- Carries one side knife of a shredder's rotor. Three stand upright, 120 degrees apart, between two steel spiders. Only the upper spider is fixed to the shaft; the lower one just ties the arms together.
- Datum: the rotor's axis and the arm's mid-height. The spiders' facing sides are 104 mm apart, and their spokes are 50 mm wide and end at radius 144 mm.
- Knife: 10 mm thick, 60 wide, 151 long, 0.6 kg, flat on the arm at radius 144. Its holes for M10 countersunk screws lie on the spokes' centre line, at heights 0 and ±40 mm.
- A fixed bearing housing of 60 mm radius stands inside the rotor.
- The rotor turns at 2,263 rpm (237 rad/s), and a cut can load the knife with 5 kN along its path. The knife passes the fixed one at a 0.15 mm gap.
- 450 arms a year.

At this speed the arm's own weight matters as much as the knife's. A block of 25 x 50 x 104 mm weighs about 1.0 kg. With the knife it pulls outward with (1.0 x 0.132 + 0.6 x 0.149) x 237² = 12.4 kN.

- **Section:** taken as a beam hinged at both ends and weakened by the middle screw hole, 12,400 x 104 / 8 over 40 x 25² / 6 gives 39 MPa. The cut bends the arm sideways. With all 5 kN on one arm, at the knife's lower end 128 mm below the upper spider, 5,000 x 128 over 25 x 50² / 6 gives 61 MPa. Even added together, the two stay below a third of the 345 MPa at which S355 of this thickness yields. The inner face is at radius 119 mm, well clear of the housing.
- **Width:** 50 mm matches the spokes, so the sides lie flush and leave no corner for a fillet. Square ends would give the welds along both edges no groove either, so each end has a bevel of 8 mm at 45 degrees along both sides, to be filled with weld. Two welds 25 mm long and 8 mm deep, 42 mm apart, then carry the cut's 640 N m at 640,000 / 42 / (25 x 8) = 76 MPa.
- **Threads:** three M10 holes go right through. An M10 x 30 screw has 20 mm of thread in the arm and ends inside it.
- **Make:** S355 flat bar 50 x 30, milled to length, bevelled at the ends and welded with the extra 5 mm of thickness outward, to be cut away down to the seat at radius 144 mm. The knife seat and threads are cut only afterwards, with the rotor on its journals, because weld distortion would use up the 0.15 mm gap.

The model, in CadQuery:

```python
"""Rotor arm. The origin is the arm's centre, 131.5 mm out from the rotor's axis; +X points outward and +Z up."""

import cadquery as cq

ARM = (25, 50)
ARM_H = 104
KNIFE_PITCH = 40
M10 = 10
WELD_BEVEL = 8  # at 45 degrees, along both sides of each end; filled with weld

result = (
    cq.Workplane("XY")
    .box(*ARM, ARM_H)
    .edges("|X")
    .chamfer(WELD_BEVEL)
    .cut(
        cq.Workplane("YZ")
        .rarray(1, KNIFE_PITCH, 1, 3)
        .circle(M10 / 2)
        .extrude(ARM[0], both=True)
    )
)
```
